- The outer half of a split wheel rim on a trailer dolly, two wheels to each: 60,000 a year.
- Datum: the wheel's middle plane, where the other half lies against it.
- Tyre 3.00-4: bead seat 100 mm in diameter, bead held 27.5 mm from the datum.
- Inner tube at 2.5 bar. Its valve, 8 mm thick, points inward through the bead seat 13 mm from the datum, then bends outward.
- Hub: a 40 mm tube through the centre, coated. Four M8 bolts on a 70 mm circle clamp both halves to it, heads on this side.
- Wheel load 1,535 N; the wheel also gets wet and dirty.
- No edge may cut the tube.

Bead seat, floor and flange come from one 2 mm blank, drawn to a cup in cold-forming S355. It is then trimmed and pierced, as holes made before drawing would be pulled out of shape.

The floor bends into the seat with a 4 mm inside radius, two thicknesses, and the seat into the flange with 6 mm. Both draw without tearing and leave the tube a rounded bed. The flange ends at 123 mm diameter, flared 5°.

The 10 mm valve hole lies wholly in the straight part of the wall, between the two bends. It is turned 45° from the bolts, so that the bent valve comes out between two bolt heads. Pierced edges are sharp, and the tube, pressed against them at 2.5 bar, could be cut. Both edges of the hole are therefore rounded to a 0.5 mm radius before the rim is coated.

The centre hole is 41 mm, 0.5 mm a side round the coated hub, and the bolt holes are 9 mm. White powder coat keeps out the rain.

The part in FreeCAD (millimetres):

```python
"""Outer rim."""

import math

import FreeCAD as App
import Part
from FreeCAD import Vector

PLAY = 0.5
HOLE = {8: 9, 10: 11, 12: 13.5, 18: 20}  # clearance holes by thread (ISO 273)
VALVE_Z = 13
VALVE_TURN = 45
RIM_D, RIM_SEAT_D, RIM_DEPTH, RIM_FLARE = 123, 100, 27.5, 5
RIM_T, RIM_FLOOR_R, RIM_MOUTH_R = 2, 4, 6
RIM_PCD, RIM_BOLTS = 70, 4
VALVE_HOLE = 10
VALVE_EDGE_R = 0.5  # on both edges of the hole, so that neither cuts the tube
HUB_D = 40
RIM_HOLE = HUB_D + 2 * PLAY
AXIS = Vector(0, 0, 1)


def ring_edges(shape, radius, z):
    """Circular edges around the rim's axis, by radius and height."""
    return [
        e for e in shape.Edges
        if isinstance(e.Curve, Part.Circle)
        and abs(e.Curve.Radius - radius) < 1e-5
        and abs(e.Curve.Center.z - z) < 1e-5
    ]


def rim_body():
    """The rim without its bolt holes, from the hub hole out to the lip."""
    flare, wall = math.radians(RIM_FLARE), RIM_SEAT_D / 2
    edge = RIM_DEPTH + RIM_T / math.cos(flare)
    rise = (RIM_D / 2 - wall) * math.tan(flare)
    floor_out, floor_in = (wall, 0), (wall - RIM_T, RIM_T)
    mouth_out, mouth_in = (wall, RIM_DEPTH), (wall - RIM_T, edge - RIM_T * math.tan(flare))
    form = Part.makePolygon([Vector(x, 0, z) for x, z in (
        (RIM_HOLE / 2, 0), floor_out, mouth_out, (RIM_D / 2, RIM_DEPTH + rise),
        (RIM_D / 2, edge + rise), mouth_in, floor_in, (RIM_HOLE / 2, RIM_T), (RIM_HOLE / 2, 0),
    )])
    body = Part.Face(form).revolve(Vector(0, 0, 0), AXIS, 360)
    for (x, z), r in (
        (floor_out, RIM_FLOOR_R + RIM_T),
        (floor_in, RIM_FLOOR_R),
        (mouth_out, RIM_MOUTH_R),
        (mouth_in, RIM_MOUTH_R + RIM_T),
    ):
        body = body.makeFillet(r, ring_edges(body, x, z))
    return body


def rim_half():
    bolt = Part.makeCylinder(HOLE[8] / 2, 3 * RIM_T, Vector(RIM_PCD / 2, 0, -RIM_T))
    return rim_body().cut([
        bolt.rotated(Vector(0, 0, 0), AXIS, i * 360 / RIM_BOLTS) for i in range(RIM_BOLTS)
    ])


valve = Part.makeCylinder(
    VALVE_HOLE / 2, 3 * RIM_T, Vector(RIM_SEAT_D / 2 - 2 * RIM_T, 0, VALVE_Z), Vector(1, 0, 0)
).rotated(Vector(0, 0, 0), AXIS, VALVE_TURN)

# Only the valve hole's edges are splines
rim = rim_half().cut(valve)
result = rim.makeFillet(
    VALVE_EDGE_R, [e for e in rim.Edges if isinstance(e.Curve, Part.BSplineCurve)]
)
Part.show(result)
```
